- Closes the rear end of a seat rail and stops the backrest: the back leg's lower end comes to rest against it each time the seat is opened.
- Datum: the rail's end face, on its axis. The rail is aluminium, 19 mm outside and 14 mm bore.
- The leg is a 19 mm tube crossing the rail's line, its top leaning 10 degrees away from the rail. On the axis, its near face stops 5.9 mm from the datum.
- It presses toward the rail with 1,940 N.
- The rail has a level 5.1 mm cross hole, 15 mm inside the datum. A steel bracket covers its mouths, so nothing may stand out of them.
- An upright 5 mm bolt crosses the rail 22 mm inside.
- It must not turn or fall out while the seat is folded.
- Outdoors. 120,000 a year.

A bare tube end would cut into the leg's coating, so the leg needs a broad, shaped seat. I mould it in glass-filled nylon.

The head is 18 mm across, hollowed to a 9.9 mm radius and tilted 10 degrees to match the leg, with 0.4 mm for coat and tolerance. It bears on the rail's end over a ring of about 100 mm², so 1,940 N gives some 19 MPa.

The stem is hollow, with walls of about 1.9 mm, and three small fins centre it in the bore. At 18 mm long it ends before the bolt. A tilted seat works only one way round, so the plug must not turn. Two tongues, each 4.6 mm wide between slits, carry round buttons that snap 0.5 mm into the rail's cross hole. They end inside the tube wall, clear of the bracket, and need no extra fastener.

The model, in FreeCAD:

```python
"""Stop plug. In the rail's end; the tail of the back leg lies in its seat when the back is open. The stem ends short of the rail bolt.
Two tongues snap into a cross hole of the rail, behind the bracket's cheeks, and keep the plug in and its seat upright"""

from math import cos, radians, sqrt, tan
import FreeCAD as App
import Part
from FreeCAD import Vector

TUBE = 19
SEAT_WALL = 2.5
TUBE_R = TUBE / 2
RAIL_Z = 88
RAIL_END = 20
PLUG_HORN = 5
FIN_PITCH = 6
CRUSH = 0.045
LINER_WALL = 1.9
STOP_STEM, SNAP_AT, SNAP_D, SNAP_BARB = 18, 15, 4.2, 0.5
TONGUE_WIDTH, TONGUE_FACE, TONGUE_SLIT = 4.6, 5.9, 1.3
HINGE_Z = 113
LEAN = 10
STOP_COLLAR = RAIL_END - (HINGE_Z - RAIL_Z) * tan(radians(LEAN)) - TUBE_R / cos(radians(LEAN))
STOP_LINER = (STOP_STEM, STOP_COLLAR - 2.5, TUBE_R - SEAT_WALL)
SIDES = (1, -1)


def turned(*outline):
    points = [Vector(r, 0, z) for r, z in outline]
    face = Part.Face(Part.makePolygon(points + points[:1]))
    return face.revolve(Vector(0, 0, 0), Vector(0, 0, 1), 360)


def stem_hollow(top, length, mouth, draft=0.6):
    r = mouth - (length + top) * tan(radians(draft))
    return turned((0, top), (r - 0.8, top), (r, top - 0.8), (mouth, -length), (0, -length))


def liner_hollow(length, top, bore):
    return stem_hollow(top, length, bore - 0.4 - LINER_WALL)


def add_liner(part, length, top, bore):
    """A hollow stem below z = 0 that lines the tube, centred by three fins"""
    root, crest = bore - 0.4, bore + CRUSH
    fins = [(r, -k * FIN_PITCH - z) for k in range(3) for r, z in ((root, 2), (crest, 2.2), (crest, 3.6), (crest - 0.3, 4.1), (root, 4.3))]
    stem = turned((0, 0), (root, 0), *fins, (root, -length), (0, -length))
    return part.fuse(stem).cut(liner_hollow(length, top, bore))


def plug_seat(collar, radius, tilt=0):
    """The round that a plug cradles, collar above the tube's end."""
    seat = Part.makeCylinder(radius, 2 * TUBE, Vector(0, 0, -TUBE))
    seat.rotate(Vector(0, 0, 0), Vector(1, 0, 0), 90 + tilt)
    seat.translate(Vector(0, 0, collar + radius / cos(radians(tilt))))
    return seat


def stop_seat():
    seat = plug_seat(STOP_COLLAR, TUBE_R + 0.4, LEAN)
    seat.rotate(Vector(0, 0, 0), Vector(0, 0, 1), 90)
    return seat


def snap_button(side):
    """A round button on each tongue, ramped toward the stem's tip"""
    crest = TUBE_R - SEAT_WALL + SNAP_BARB
    root = Vector(0, side * (TONGUE_FACE - 0.5), -SNAP_AT)
    pin = Part.makeCylinder(SNAP_D / 2, TUBE_R, root, Vector(0, side, 0))
    return turned((0, 0), (crest, 0), (crest, 1 - SNAP_AT), (TONGUE_FACE, -STOP_STEM), (0, -STOP_STEM)).common(pin)


def slit_outline(x, y, grow=0):
    """A slit's section at y, its upper corners rounded, grown all round"""
    left, right = x - TONGUE_SLIT / 2 - grow, x + TONGUE_SLIT / 2 + grow
    top, bottom = -0.5 + grow, 0.5 - 2 * STOP_STEM - grow
    r = 0.5 + grow
    c = r * (1 - sqrt(0.5))
    a, b = Vector(left, y, bottom), Vector(left, y, top - r)
    d, e = Vector(left + r, y, top), Vector(right - r, y, top)
    f, g = Vector(right, y, top - r), Vector(right, y, bottom)
    curves = [
        Part.LineSegment(a, b),
        Part.Arc(b, Vector(left + c, y, top - c), d),
        Part.LineSegment(d, e),
        Part.Arc(e, Vector(right - c, y, top - c), f),
        Part.LineSegment(f, g),
        Part.LineSegment(g, a),
    ]
    return Part.Wire([curve.toShape() for curve in curves])


part = Part.makeCylinder(TUBE_R - 0.5, STOP_COLLAR + PLUG_HORN).cut(stop_seat())
part = add_liner(part, *STOP_LINER)

pitch = TONGUE_WIDTH + TONGUE_SLIT
height = 2 * STOP_STEM - 1
for s in SIDES:
    for x in (-pitch / 2, pitch / 2):
        outlines = [slit_outline(x, 0), slit_outline(x, s * TUBE_R, TUBE_R * tan(radians(1)))]
        part = part.cut(Part.makeLoft(outlines, True, True))
    y = TONGUE_FACE if s > 0 else -TONGUE_FACE - TUBE_R
    part = part.cut(Part.makeBox(pitch, TUBE_R, height, Vector(-pitch / 2, y, -STOP_STEM - height / 2)))

result = part.multiFuse([snap_button(s) for s in SIDES]).removeSplitter()
Part.show(result)
```
